The lower end of a steel tip holder needs a smooth guide, because a soft plastic dispensing tip, 3 mm across, slides up and down in it at every touch. The holder ends in a shoulder 6.5 across and a knurled spigot 5.04 across and 3 long, with a 3.2 mm bore. The guide dips into glass vials with mouths 14 mm wide, and at the lowest working height over the plate a clear sheet lies 13 below the shoulder. Salt solutions and water wet it, it carries no load beyond the tip's side force, and 30 are needed a year.

Acetal slides well on a soft tip, takes up hardly any water and won't chip a vial, so the guide is turned from acetal rod.

It is 7.5 across and 6 long. That leaves more than 3 mm all round in a vial's mouth, and 7 mm to the sheet at the lowest working height. The lower edge is rounded to 2 mm, so it slips past a vial's rim if the two meet.

A 5 mm seat, 3.5 deep, goes over the spigot. The 0.04 mm of interference and the knurl hold it without glue. The seat is 0.5 deeper than the spigot is long, so the cap bears on the shoulder. Below the seat the 3.2 mm bore continues the holder's own.

Seat and bore are cut in one chucking, which keeps them in line. The rounded end follows in a second.

The model, in FreeCAD:

```python
"""Nose cap. Pressed on the collet's knurled spigot, it guides the tip. Origin on its upper face."""

import FreeCAD as App
import Part
from FreeCAD import Vector

COLLET_SPIGOT = (5, 3)
COLLET_BORE = 3.2
CAP_D, CAP_L, CAP_R = 7.5, 6, 2


def disc(d, z0, z1):
    return Part.makeCylinder(d / 2, abs(z1 - z0), Vector(0, 0, min(z0, z1)))


part = disc(CAP_D, -CAP_L, 0)
bottom = [e for e in part.Edges if abs(e.BoundBox.ZMin + CAP_L) < 1e-3 and abs(e.BoundBox.ZMax + CAP_L) < 1e-3]
part = part.makeFillet(CAP_R, bottom)
part = part.cut(disc(COLLET_SPIGOT[0], -COLLET_SPIGOT[1] - 0.5, 0))
part = part.cut(disc(COLLET_BORE, -CAP_L, 0))

result = part.removeSplitter()
Part.show(result)
```
